This part carries everything on a small racing quadcopter. Datum: centre of its flat top face, x to the nose, y left, in mm.

Four motors, 27.9 across, sit 110 out at ±52.3° and ±127.7° from x. Measured from each outward line, their M3 threads (3 deep) lie at radius 8 (45°, 225°) and 9.5 (135°, 315°), their cooling windows at radius 9.6 (0°, ±90°). A 6 mm shaft clip hangs below each foot. A 27 x 13 board is strapped on 60.5 out toward each motor.

Other M3 fixings, from below: (±15.25, ±15.25), (±36.5, ±15.5), (74.5, ±12.5), (-74, 0), (50.5, 0), (58.5, 0), (-57, -1). The last two need 6 mm of thread from 10 mm screws.

Each motor runs hot, lifts 9.3 N and takes 17 N upward on landing. We need ten a year, cheap to replace after crashes.

Crashes make this a consumable, so it is one flat filament print. ABS stands the motors' heat better than PLA or PETG. It prints solid with the deck on the bed, so the layers run along the arms and the screw seats open upward.

The arms are 17.5 wide and 5 thick. The landing load acts 68 mm from where the arm flares: 17 x 68 / 72.9 mm³ = 16 MPa, under half of ABS's strength. Arches of radius 24 join the arms at each side.

The 29 mm pads just cover the motors. Each has a 7 mm hole for the clip, three hexagonal vents under the cooling windows, and 0.5 deep seats for 7 mm washers, which spread the screw load on the plastic.

The other holes are countersunk at 90° so the heads lie flush. At (58.5, 0) and (-57, -1) the seats go 1 mm deeper, which gives a 10 mm screw 6.1 mm of thread.

The part in CadQuery (millimetres):

```python
"""Frame, right way up. z = 0 is its underside; the brief's datum, on the top face, is at z = 5."""

import math
import cadquery as cq

M3_CLEAR = 3.4
M3_SEAT = 6.9
MOUNT_SINK = 1  # countersunk heads of screws that cut their thread in a blind hole lie this much deeper, so that they engage two diameters
DIAGONAL, ARM_ANGLE = 220, 52.3
ARM_L = DIAGONAL / 2
HEADINGS = (180 + ARM_ANGLE, -ARM_ANGLE, ARM_ANGLE, 180 - ARM_ANGLE)  # rear right, front right, front left, rear left
FRAME_T, ARM_W, PAD_D = 5, 17.5, 29
ARCH_R, PAD_BLEND_R, ROOT_R, CORNER_R = 24, 12, 2, 6
DECK_END = 81.5
DECK_SIDE = ((30, 26.5), (56, 18.3), (DECK_END, 17))  # the hollow arc from arm to nose or tail
MOTOR_HOLES = (16, 19)  # the standard foot of motors with a 22 mm stator, M3 in a cross
RELIEF_D = 7  # room for the shaft's clip
M3_WASHER_T = 0.5
WASHER_SEAT_D = 7.4
PAD_VENT_AF = 4  # hexagonal air inlets under the motor's cooling windows
TAIL_POST = (-74, 0)
POSTS = (*((x, y) for x, wide in ((-36.5, 15.5), (36.5, 15.5), (74.5, 12.5)) for y in (-wide, wide)), TAIL_POST)
STACK_PITCH = 30.5
STACK = tuple((sx * STACK_PITCH / 2, sy * STACK_PITCH / 2) for sx in (-1, 1) for sy in (-1, 1))
WINDOWS = (-90, 0, 90)
WINDOW_R = 9.6
LUG_X = 50.5
FOOT_X = 58.5
HOLDER_SCREW = (-57, -1)


def polar(r, angle):
    return r * math.cos(math.radians(angle)), r * math.sin(math.radians(angle))


def turned(body, angle):
    return body.rotate((0, 0, 0), (0, 0, 1), angle)


def countersink(body, places, z=0):
    """Countersunk holes, drilled upwards from height z."""
    underside = cq.Workplane(cq.Plane(origin=(0, 0, z), xDir=(1, 0, 0), normal=(0, 0, -1)))
    points = [(x, -y) for x, y in places]  # seen from below, y is reversed
    return body.copyWorkplane(underside).pushPoints(points).cskHole(M3_CLEAR, M3_SEAT, 90)


FOOT_HOLES = tuple(polar(MOTOR_HOLES[k % 2] / 2, 45 + 90 * k) for k in range(4))
MOUNT_SCREWS = ((LUG_X, 0, 0), (FOOT_X, 0, MOUNT_SINK), (*HOLDER_SCREW, MOUNT_SINK))  # x, y, and how much deeper the head lies

root, side, corner = DECK_SIDE
frame = (
    cq.Workplane("XY")
    .lineTo(DECK_END, 0)
    .lineTo(*corner)
    .threePointArc(side, root)
    .lineTo(0, 10)
    .close()
    .extrude(FRAME_T)
    .mirror("XZ", union=True)
    .mirror("YZ", union=True)
)
arm = (
    cq.Workplane("XY")
    .box(ARM_L, ARM_W, FRAME_T, centered=(False, True, False))
    .union(cq.Workplane("XY").center(ARM_L, 0).circle(PAD_D / 2).extrude(FRAME_T))
)
for heading in HEADINGS:
    frame = frame.union(turned(arm, heading))

neck = math.hypot(ARM_L - math.sqrt(PAD_D**2 - ARM_W**2) / 2, ARM_W / 2)  # where an arm's edge meets its pad
frame = frame.edges("|Z").filter(lambda e: abs(e.Center().x) < 0.01).fillet(ARCH_R)
frame = (
    frame.edges("|Z")
    .filter(lambda e: abs(math.hypot(e.Center().x, e.Center().y) - neck) < 0.01)
    .fillet(PAD_BLEND_R)
)
frame = (
    frame.edges("|Z")
    .filter(lambda e: 29 < abs(e.Center().x) < 35 and abs(e.Center().y) < 30)
    .fillet(ROOT_R)
)
frame = (
    frame.edges("|Z")
    .filter(lambda e: abs(abs(e.Center().x) - DECK_END) < 0.01 and 10 < abs(e.Center().y) < 20)
    .fillet(CORNER_R)
)

# the openings of one motor pad
pad_cut = (
    cq.Workplane("XY")
    .circle(RELIEF_D / 2)
    .extrude(FRAME_T)
    .pushPoints(FOOT_HOLES)
    .circle(M3_CLEAR / 2)
    .extrude(FRAME_T)
    .pushPoints(FOOT_HOLES)
    .circle(WASHER_SEAT_D / 2)
    .extrude(M3_WASHER_T)
)
vent = (
    cq.Workplane("XY", origin=(WINDOW_R, 0, 0))
    .transformed(rotate=(0, 0, 30))
    .polygon(6, PAD_VENT_AF / math.cos(math.radians(30)))
    .extrude(FRAME_T)
)
for angle in WINDOWS:
    pad_cut = pad_cut.union(turned(vent, angle))
pad_cut = pad_cut.translate((ARM_L, 0, 0))
for heading in HEADINGS:
    frame = frame.cut(turned(pad_cut, heading))

# ISO 10642 seats
frame = countersink(frame, [*POSTS, *STACK])
for x, y, sink in MOUNT_SCREWS:
    frame = countersink(frame, [(x, y)], sink)
sunk = [(x, y) for x, y, sink in MOUNT_SCREWS if sink]
frame = frame.cut(cq.Workplane("XY").pushPoints(sunk).circle(M3_SEAT / 2).extrude(MOUNT_SINK))

result = frame
```
